- Carries a searchlight's condenser lens along the beam to change spot to flood. Travel: 15 mm.
- Datum: the beam's axis at the lamp's wall; forward is away from the wall, and left and right are as seen from the front.
- Two 2.97 mm rods, 11.3 mm left and right and 16.5 mm below, have 30 mm free length with a 0.5 mm rubber washer at each end.
- Between them turns an M3 x 0.5 screw that gives 0.8 N. It ends 21 mm ahead of the wall.
- Lens: 18 mm across, rim 2 mm thick, 1.7 g. At the rear stop its flat face is 5.5 mm ahead of the wall. The LED's dome reaches 4.5 mm, its socket 3.2 mm.
- Home sensor beside the wall: a 2.4 mm slot, 14.4 mm below the beam, open from 14.9 to 18.9 mm to the right, and from the wall's face to 4 mm ahead of it. The slide must break its light near the rear stop.
- Works in any attitude, -10 to 50 °C. 1,000 a year.

Foot, lens ring and sensor vane share one outline along the beam, so I extrude it in 6063 and saw slices. All seats are then cut in one clamping, which keeps lens, rod and screw parallel. A hard coat protects the sliding faces. At 25 µm thick, half of it grown outward, it narrows the left rod's bore by 0.025 mm. A 3 mm bore would keep only 0.005 mm of play on the 2.97 mm rod, and the slide would bind. So I ream the bore to 3.03 mm before coating, which leaves 0.035 mm of play. The screw's thread is tapped 0.05 mm over on its pitch diameter, which the coat takes up.

The length follows from the rods: 30 - 15 - 2 x 0.5 = 14 mm. The left rod runs in the 3.03 mm bore, which guides the slide. The right one runs in a 3.1 mm fork, open sideways, so small errors in rod spacing can't jam it. The screw's thread is 5 mm long, and the rest is relieved to 3.4 mm to cut friction.

The lens ring is milled to 3.5 mm thick and starts 4 mm ahead of the slide's rear face, so it clears the LED's socket by 1.3 mm at the rear stop. A 1.15 mm vane enters the sensor's slot with 0.6 mm on each side. Slide and lens weigh about 7.5 g, so lifting them takes 0.07 N of the 0.8 N.

CAD program (OpenSCAD, mm):

```openscad
// Lamp slide. Moves the condenser before the LED. One rod runs in a bore, the other in a fork. Its origin is on the beam, in its rear face, and z points forward.

$fn = 96;

WALL_W = 28;
SLIDE_Z = -16.5;
ROD_X = 11.3;
ROD_BORE = 3.03;  // reamed before the hard coat, which narrows it by 0.025
SLIDE_L = 14;
SLIDE_NUT = 5;
SLIDE_RELIEF = 3.4;
FOOT_H = 5.4;
FORK_W = 3.1;
CONDENSER_D = 18;
CONDENSER_AT = 5;
MOUNT_RING_D = 20.4;
MOUNT_BORE = 16.6;
MOUNT_FROM = 4;
MOUNT_TO = 7.5;
MOUNT_NECK = 8;
VANE_L = 4.3;
LEAD_SCREW_D = 3;  // its thread is drawn plain; tap it 0.05 over on the pitch diameter, for the hard coat

eps = 0.01;

module block(x0, x1, y0, y1) {
    translate([x0, y0]) square([x1 - x0, y1 - y0]);
}

module slide_fork() {
    translate([ROD_X + 5, SLIDE_Z])
        hull()
            for (x = [-10.6 / 2, 10.6 / 2])
                translate([x, 0]) circle(d = FORK_W);
}

// The foot, with the vane for the home sensor over its fork.
module slide_foot() {
    difference() {
        union() {
            block(-WALL_W / 2, WALL_W / 2, SLIDE_Z - FOOT_H / 2, SLIDE_Z + FOOT_H / 2);
            block(0, WALL_W / 2 + VANE_L, SLIDE_Z + FORK_W / 2, SLIDE_Z + FOOT_H / 2);
        }
        slide_fork();
    }
}

// The condenser's mount on the foot.
module slide_section() {
    difference() {
        union() {
            circle(d = MOUNT_RING_D);
            block(-MOUNT_NECK / 2, MOUNT_NECK / 2, SLIDE_Z, 0);
        }
        circle(d = MOUNT_BORE);
    }
}

module slide() {
    difference() {
        union() {
            linear_extrude(SLIDE_L) slide_foot();
            translate([0, 0, MOUNT_FROM])
                linear_extrude(MOUNT_TO - MOUNT_FROM) slide_section();
        }
        translate([0, 0, CONDENSER_AT])
            cylinder(d = CONDENSER_D + 0.1, h = MOUNT_TO - CONDENSER_AT + eps);
        translate([-ROD_X, SLIDE_Z, -eps])
            cylinder(d = ROD_BORE, h = SLIDE_L + 2 * eps);
        translate([0, SLIDE_Z, -eps])
            cylinder(d = LEAD_SCREW_D, h = SLIDE_L + 2 * eps);
        translate([0, SLIDE_Z, SLIDE_NUT])
            cylinder(d = SLIDE_RELIEF, h = SLIDE_L - SLIDE_NUT + eps);
    }
}

slide();
```
